This panel closes the back of a steriliser's cabinet, supports the deck's rear edge and lets out warm air, while keeping fingers from mains parts. In mm right of the vessel's axis (seen from the front) and up from the floor, it fits between side panels at -219 and 311, from 85 to the deck's underside at 949; their screws enter 14 mm ahead of its rear face at heights 94, where they bite in the floor pan, 500 and 900. A hinge bracket 138 mm wide stands out through it above 850, M4 screws tie it to the vessel at (±88,870), and it carries a 16 mm conduit in a grommet with a 25 mm neck at (249,790), an M10 cut-out at (249,500), an M16 cord gland at (249,300), a lid switch with an 8 mm spigot at (-191,913) and screws at ±19, and an earth stud on its right edge at 450; 1,500 a year, kept light.

A large, lightly loaded cover suits thin sheet: 1 mm DC01 steel, laser-cut, bent and powder-coated. It weighs about 3.7 kg, and 1.5 mm sheet would add nearly 2 kg.

Returns 26 mm deep along both sides stiffen it and take the side panels' screws. The upper holes are 3.2 mm, so tapping screws bite there. The lowest are 4.5 mm, because those screws pass through and bite in the floor pan. 

At the top, two lips 15 mm deep lie under the deck. They stop short of a notch 142 mm wide and open upward, which clears the hinge bracket by 2 mm on each side and below. The panel can therefore be fitted from behind with the bracket already in place.

Warm air leaves through 30 slots of 80 × 5 mm, in two groups centred 420 and 740 mm above the floor. At 5 mm they are too narrow for a finger.

The part in CadQuery (millimetres):

```python
"""Rear panel. Drawn from behind, so x runs the other way; x = 0 is the panel's middle, CENTRE_X right of the vessel's axis, and z = 0 the floor."""

import cadquery as cq

WIDTH = 532
CENTRE_X = 46
HEM_Z = 85
DECK_Z = 950
SHEET = 1
PANEL_TOP = DECK_Z - 3 * SHEET
RETURN = 26
LIP = 15
SEAM_INSET, SEAM_ZS = 14, (94, 500, 900)  # side screws
PILOT = 3.2
SMALL_PILOT = 2.3
CLEAR_4 = 4.5
CONDUIT_X, CONDUIT_D, CONDUIT_Z, CUT_OUT_Z, GLAND_Z = 249, 25, 790, 500, 300
PLATE_TAB_Z = 848
LINER_Z = 965
TAB_SCREWS, HINGE_GAP = [(-88, 870), (88, 870)], 142
BLOCK_X = -191
BLOCK_H = 22
LID_SWITCH_DROP = 30
LID_SWITCH_EARS = (-19, 19)
PANEL_EARTH_Z = 450


def end_panel(lips, earth_side):
    """The panel before its face is cut: its outer face is y = 0, with returns for the side screws and lips under the deck."""
    half = WIDTH / 2 - SHEET
    height = PANEL_TOP - HEM_Z
    inside = (
        cq.Workplane("XY", origin=(0, SHEET, HEM_Z))
        .box(2 * (half - SHEET), RETURN, height, centered=(True, False, False))
        .edges("|Z and <Y")
        .fillet(SHEET)
    )
    body = (
        cq.Workplane("XY", origin=(0, 0, HEM_Z))
        .box(2 * half, RETURN, height, centered=(True, False, False))
        .edges("|Z and <Y")
        .fillet(2 * SHEET)
        .cut(inside)
    )
    lip_height = DECK_Z - SHEET - (PANEL_TOP - 5)
    for start, end in lips:
        under = (
            cq.Workplane("XY", origin=(start, SHEET, PANEL_TOP - 5 - SHEET))
            .box(end - start, LIP, lip_height, centered=False)
            .edges("|X and <Y and >Z")
            .fillet(SHEET)
        )
        lip = (
            cq.Workplane("XY", origin=(start, 0, PANEL_TOP - 5))
            .box(end - start, LIP, lip_height, centered=False)
            .edges("|X and <Y and >Z")
            .fillet(2 * SHEET)
            .cut(under)
        )
        body = body.union(lip)
    seam_holes = (
        cq.Workplane("YZ", origin=(-WIDTH / 2, 0, 0))
        .pushPoints([(SEAM_INSET, SEAM_ZS[0])])
        .circle(CLEAR_4 / 2)
        .pushPoints([(SEAM_INSET, z) for z in SEAM_ZS[1:]])
        .circle(PILOT / 2)
        .extrude(WIDTH)
    )
    earth_hole = (
        cq.Workplane("YZ", origin=(earth_side * half, 0, 0))
        .pushPoints([(SEAM_INSET, PANEL_EARTH_Z)])
        .circle(4 / 2)
        .extrude(-earth_side * SHEET)
    )
    return body.cut(seam_holes).cut(earth_hole)


switch_z = LINER_Z - BLOCK_H - LID_SWITCH_DROP
panel = end_panel(
    [(30 - WIDTH / 2, CENTRE_X - HINGE_GAP / 2 - 5), (CENTRE_X + HINGE_GAP / 2 + 5, WIDTH / 2 - 60)], -1
)

hinge_gap = (
    cq.Workplane("XZ", origin=(CENTRE_X, 0, DECK_Z))
    .rect(HINGE_GAP, 2 * (DECK_Z - PLATE_TAB_Z))
    .extrude(-SHEET)
    .edges("|Y")
    .fillet(3)
)
panel = panel.cut(hinge_gap)

for z in (740, 420):
    vents = (
        cq.Workplane("XZ", origin=(CENTRE_X, 0, z))
        .rarray(100, 14, 3, 5)
        .slot2D(80, 5)
        .extrude(-SHEET)
    )
    panel = panel.cut(vents)

face_holes = (
    cq.Workplane("XZ")
    .pushPoints([(CENTRE_X - x, z) for x, z in TAB_SCREWS])
    .circle(CLEAR_4 / 2)
    .pushPoints([(CENTRE_X - CONDUIT_X, CONDUIT_Z)])
    .circle(CONDUIT_D / 2)
    .pushPoints([(CENTRE_X - CONDUIT_X, GLAND_Z)])
    .circle(16.2 / 2)
    .pushPoints([(CENTRE_X - CONDUIT_X, CUT_OUT_Z)])
    .circle(10.5 / 2)
    .pushPoints([(CENTRE_X - BLOCK_X, switch_z)])
    .circle(8.5 / 2)
    .pushPoints([(CENTRE_X - BLOCK_X + x, switch_z) for x in LID_SWITCH_EARS])
    .circle(SMALL_PILOT / 2)
    .extrude(-SHEET)
)

result = panel.cut(face_holes)
```
